A removable cargo deck needs cross members under its plywood floor, 300 a year. Each one spans 1,320 mm between the inner faces of two welded aluminium edge tubes, 30 mm square, and lies flush with their tops. Measured from its middle, 30 mm wide lengthwise sills meet it on both sides at 293 mm left and right, and these carry it. The floor is held down by M5 screws at 150 and 600 mm each side of the middle, driven from above.

One member takes a third of a 500 kg load: 1.24 N/mm along its length, and three times that over bumps. Between the floor's underside and the lids below there is 86 mm. Two people lift the whole deck by hand, so mass counts.

The ends overhang the sills by 352 mm, and that decides the section. Over bumps the moment at the sill's face is 3 x 1.24 x 352² / 2 = 230 Nm.

I take 30 x 30 mm tube in 6061-T6, which welds to the edges and keeps the frame one tube deep. With a 4 mm wall the section modulus is about 3,090 mm³ and the stress 74 MPa. Welding softens the alloy to about 115 MPa at exactly this place. A 2 mm wall would see 123 MPa and fail there.

The tube is sawn square to 1,320 mm. Four 7 mm holes in the top wall take blind M5 rivet nuts, because nobody can reach inside to hold a nut. Each hole is countersunk to 9 mm so that the nut sits flush and the plywood lies flat.

The model, in CadQuery:

```python
"""Deck joist."""

import cadquery as cq

RIVET_NUT, RIVET_SINK = {5: 7, 6: 9, 8: 11}, 1  # holes, depth of their countersink
DECK_Y = 690
TUBE = 30
TUBE_R = 3
JOIST_WALL, TUBE_WALL = 4, 2.5
JOIST_L = 2 * (DECK_Y - TUBE)
FLOOR_SCREWS = (-600, -150, 150, 600)


def box_tube(length, w=TUBE, h=TUBE, wall=JOIST_WALL, r=TUBE_R):
    """Tube along X about its middle."""
    bore = cq.Workplane("YZ").rect(w - 2 * wall, h - 2 * wall).extrude(length / 2, both=True)
    return (
        cq.Workplane("YZ")
        .rect(w, h)
        .extrude(length / 2, both=True)
        .edges("|X")
        .fillet(r)
        .cut(bore)
    )


tube = (
    box_tube(JOIST_L)
    .faces(">Z")
    .workplane(origin=(0, 0, 0))
    .pushPoints([(y, 0) for y in FLOOR_SCREWS])
    .cskHole(RIVET_NUT[5], RIVET_NUT[5] + 2 * RIVET_SINK, 90, depth=2 * TUBE_WALL)
)

result = tube
```
